Under a plate on a robot's arm, a ball bearing lets a cable conduit swivel. The bearing goes in from below and needs something to keep it there. Positions are from the bearing's axis, x across the arm and y forward.
- Bearing: 58 mm outside, flush with the plate's underside. The outer ring is 49.1 mm inside; the inner ring turns.
- A sleeve 45 mm across, with a snap ring 48.4 mm across, turns in the bearing and reaches 4 mm below it.
- The plate is 6 mm thick, with M4 threads at x ±40, y 0.
- Two support legs lie against the same underside. Their nearest corners are at x ±35, y 26.
- The load is the conduit and its leads, about 1 kg, and an occasional pull by hand.

We need 500 a year.

Only the bearing's outer ring may be touched. A hole of 53 mm overlaps that ring by 2.5 mm all round and stays more than 2 mm clear of the turning sleeve and its snap ring.

The load is small, so 2 mm DC01 sheet is enough, laser-cut flat and zinc plated. It lies against the flush bearing and plate, and needs no bend or step.

The outline is a slot shape, 94 mm long and 62 mm wide, with a clearance hole for M4 in each end. The round ends matter: a rectangle of the same size would run into the support legs at x 35, y 26, while the rounded end passes their corners by about 1 mm.

CAD program (build123d, mm):

```python
"""Bearing keeper. Keeps the outer arm's swivel bearing in the user plate."""

from build123d import *

def both_sides(*places):
    return [(side * x, y) for side in (1, -1) for x, y in places]


CLEAR = {2.5: 2.9, 3: 3.4, 4: 4.5, 5: 5.5, 6: 6.6, 8: 9, 10: 11, 14: 15.5}
SWIVEL_HOLE = 53
KEEPER, KEEPER_T, KEEPER_SCREWS = (94, 62), 2, both_sides((40, 0))  # under the outer arm's swivel bearing
CUT = Mode.SUBTRACT

with BuildPart() as keeper:
    with BuildSketch():
        SlotOverall(*KEEPER)
        Circle(SWIVEL_HOLE / 2, mode=CUT)
        with Locations(*KEEPER_SCREWS):
            Circle(CLEAR[4] / 2, mode=CUT)
    extrude(amount=KEEPER_T)

result = keeper.part
```
